We need the stiff plate of a walking robot's left foot, two a year. It spreads the ankle's load over a soft cushion and a rubber sole.

All sizes are from the ankle's centre: x outward, y back, z up. The ground is at z = -70, and cushion and sole together fill the lowest 16 mm. The ankle's yoke stands on the plate at z = -45, reaches forward to y = -30, and has four M5 threads at x = ±9, y = ±12. Screws can only come from below, and must not stand out into the cushion. Five rubber tabs on the cushion's edge are screwed to the plate at z = -42.5: two on each side, at y = -72 and 92, and one at the inner toe.

Keep the foot within 125 x 260 mm and its inner edge within 55 mm of the ankle, so that the feet pass each other. A hard push-off puts 2 kN on the toe edge.

The plate must stay stiff over the soft cushion, so this is a shallow tray. Its floor is 9 mm, and a rim 5 to 6 mm wide rises another 9 mm round it, which about doubles the floor's stiffness. At the yoke's front edge, 84 mm behind the toe, 2 kN gives 168 N m. The tray's section there has about 1,090 mm³, so the stress is 155 MPa, well inside 7075-T6.

The foot is 108 mm wide and 236 long. It reaches 62 mm outward but only 46 inward, and its inner toe corner is clipped, because that corner would meet the other foot first when the toes turn in.

The screw heads sink 5 mm into the underside and end flush, with 4 mm of floor above them. The rim also gives the tabs' M2 screws 5 mm of thread. A pocket 3.5 mm deep lightens the heel. It is milled from plate and painted black.

CAD program (CadQuery, mm):

```python
"""Left foot plate. A tray with a raised rim, and a pocket in the top of its floor at the heel."""

import cadquery as cq

CLEAR = {2: 2.4, 2.5: 2.9, 3: 3.4, 4: 4.5, 5: 5.5, 6: 6.6, 8: 9}  # ISO 273 medium holes
SINK = {2: 4.4, 2.5: 5.2, 3: 6.2, 4: 7.6, 5: 9.5, 6: 11, 8: 14}  # counterbores
ANKLE_HEIGHT = 70
FOOT = [(-46, -92, 8), (-22, -114, 8), (62, -114, 10), (62, 122, 22), (-46, 122, 22)]
SOLE_T, CUSHION_T, FOOT_FLOOR, FOOT_RIM = 8, 8, 25, 34
YOKE_SCREWS = [(x, y) for x in (-9, 9) for y in (-12, 12)]
CUSHION_TABS = (-72, 92)
TAB_EYE = 19.5


def slab(corners, start, end):
    """A plate through corners (x, y, radius), between two heights."""
    body = (
        cq.Workplane("XY", origin=(0, 0, start))
        .polyline([(x, y) for x, y, _ in corners])
        .close()
        .extrude(end - start)
    )
    for x, y, radius in corners:
        body = body.edges(cq.selectors.NearestToPointSelector((x, y, (start + end) / 2))).fillet(radius)
    return body


def bore(d, spots, start, end):
    return cq.Workplane("XY", origin=(0, 0, start)).pushPoints(spots).circle(d / 2).extrude(end - start)


FOOT_TOP = FOOT_FLOOR - ANKLE_HEIGHT


def tab_frames():
    """On the tray's sides and its clipped corner, with z outward and y up from the sole's top."""
    (x0, y0, _), (x1, y1, _) = FOOT[:2]
    low = SOLE_T - ANKLE_HEIGHT
    sides = [
        cq.Plane(origin=(x, y, low), xDir=(0, way, 0), normal=(way, 0, 0))
        for x, way in ((x0, -1), (FOOT[2][0], 1))
        for y in CUSHION_TABS
    ]
    corner = cq.Plane(
        origin=((x0 + x1) / 2, (y0 + y1) / 2, low),
        xDir=(x1 - x0, y1 - y0, 0),
        normal=(y1 - y0, x0 - x1, 0),
    )
    return [corner, *sides]


low = SOLE_T + CUSHION_T - ANKLE_HEIGHT
plate = (
    slab(FOOT, low, FOOT_RIM - ANKLE_HEIGHT)
    .cut(slab([(-41, -89, 7), (-20, -108, 7), (57, -108, 7), (57, 117, 17), (-41, 117, 17)], FOOT_TOP, 0))
    .cut(slab([(-34, 64, 7), (50, 64, 7), (50, 108, 7), (-34, 108, 7)], FOOT_TOP - 3.5, FOOT_TOP))
    .cut(bore(CLEAR[5], YOKE_SCREWS, low, FOOT_TOP))
    .cut(bore(SINK[5], YOKE_SCREWS, low, low + 5))
)
for at in tab_frames():
    plate = plate.cut(cq.Workplane(at).center(0, TAB_EYE).circle(2 / 2).extrude(-8))

result = plate
```
